- Carries a drone's stabilised camera ahead of the body.
- Datum: the craft's upright axis and the underside of its hub plate, where the boom bolts on. The plate's tongue is 48 mm wide and ends 131 mm forward.
- Four M3 holes in the plate: 112.5 and 125.5 mm forward, 17 mm to each side. A lead passes an 8 mm hole 114 mm forward, on the centreline.
- Camera unit: hangs from four M3 rubber mounts, 15 mm across, in a 48 mm square centred 202 mm forward.
- Propellers 660 mm across turn about points 355 mm forward and 355 mm to each side. Their tips come down to 10 mm below the datum; stay at least 15 mm below them.
- Load: 0.45 kg at three times weight, 13 N.
- Outdoors. 60 a year.

The camera must sit low and forward on a light, stiff arm. One laser-cut sheet with two bends does this without joints. I use 3 mm 5052, because it takes a bend of 3 mm inside radius without cracking, and anodise it.

The root is 48 mm wide, like the tongue it lies under. Past the tongue the sheet drops 27 mm at 60°, which puts the head's top 17 mm below the blade tips.

The head is 80 × 92 mm, so the rubber mounts sit fully on metal. Its 26 mm corners keep it outside the propellers' circles seen from above. A 40 mm window saves 10 g.

The outer screw row is the weak section: 13 N × 76 mm over 41 × 3² / 6 = 62 mm³ gives 16 MPa.

CAD program (FreeCAD, mm):

```python
"""Gimbal boom. +x is forward from the craft's upright axis; z = 0 is the root's underside, 3 mm below the hub plate's."""

import math
import FreeCAD as App
import Part
from FreeCAD import Vector


def tan(degrees):
    return math.tan(math.radians(degrees))


def corners(x, y):
    return [(x, y), (-x, y), (-x, -y), (x, -y)]


M3_CLEAR = 3.4
TONGUE_W = 48
GROMMET = (5.5, 8, 10.6, 1.2)
NOSE_X = 119
NOSE_LEAD_X = NOSE_X - 5
NOSE_SCREWS = [(NOSE_X + x, y) for x, y in corners(6.5, 17)]
BOOM_T, BOOM_ROOT, BOOM_KNEE, BOOM_DROP, BOOM_SLOPE, BOOM_BEND = 3, 106, 140, 27, 60, 3
BOOM_HEAD, BOOM_CORNER, BOOM_WINDOW = (80, 92), 26, 40
PAN_X = 202
DAMPER_PITCH = 48
BOOM_FOOT = BOOM_KNEE + BOOM_DROP / tan(BOOM_SLOPE)
DAMPER_HOLES = corners(DAMPER_PITCH / 2, DAMPER_PITCH / 2)


def rounded_block(x, length, width, radius):
    """Upright block from x forward, centred on y = 0 and z = 0, with rounded upright edges."""
    block = Part.makeBox(length, width, 4 * BOOM_DROP, Vector(x, -width / 2, -2 * BOOM_DROP))
    upright = [e for e in block.Edges if abs(e.Vertexes[0].Z - e.Vertexes[-1].Z) > 1]
    return block.makeFillet(radius, upright)


def boom_plan(stretch=0):
    """Seen from above; with stretch, the flat blank."""
    pan_x = PAN_X + stretch
    tongue = rounded_block(BOOM_ROOT, pan_x - BOOM_ROOT, TONGUE_W, 3)
    head = rounded_block(pan_x - BOOM_HEAD[0] / 2, BOOM_HEAD[0], BOOM_HEAD[1], BOOM_CORNER)
    plan = tongue.fuse(head).removeSplitter()

    holes = [(pan_x, 0, BOOM_WINDOW / 2)]
    holes += [(pan_x + x, y, M3_CLEAR / 2) for x, y in DAMPER_HOLES]
    holes += [(x, y, M3_CLEAR / 2) for x, y in NOSE_SCREWS]
    holes.append((NOSE_LEAD_X, 0, GROMMET[1] / 2))
    return plan.cut([Part.makeCylinder(r, 4 * BOOM_DROP, Vector(x, y, -2 * BOOM_DROP)) for x, y, r in holes])


def make_gimbal_boom():
    # the sheet's two sides turn this far before and behind the middle line's corners
    shift = BOOM_T / 2 * tan(BOOM_SLOPE / 2)
    start, end = BOOM_ROOT - 1, PAN_X + BOOM_HEAD[0]
    knee_top, foot_top = (BOOM_KNEE + shift, BOOM_T), (BOOM_FOOT + shift, BOOM_T - BOOM_DROP)
    knee_under, foot_under = (BOOM_KNEE - shift, 0), (BOOM_FOOT - shift, -BOOM_DROP)
    outline = [(start, BOOM_T), knee_top, foot_top, (end, BOOM_T - BOOM_DROP),
               (end, -BOOM_DROP), foot_under, knee_under, (start, 0), (start, BOOM_T)]
    profile = Part.makePolygon([Vector(x, -BOOM_HEAD[1], z) for x, z in outline])
    sheet = Part.Face(profile).extrude(Vector(0, 2 * BOOM_HEAD[1], 0))

    for radius, bends in ((BOOM_BEND, (knee_under, foot_top)),
                          (BOOM_BEND + BOOM_T, (knee_top, foot_under))):
        edges = [e for e in sheet.Edges
                 if any(e.CenterOfMass.distanceToPoint(Vector(x, 0, z)) < 0.01 for x, z in bends)]
        sheet = sheet.makeFillet(radius, edges)

    return sheet.common(boom_plan()).removeSplitter()


result = make_gimbal_boom()
Part.show(result)
```
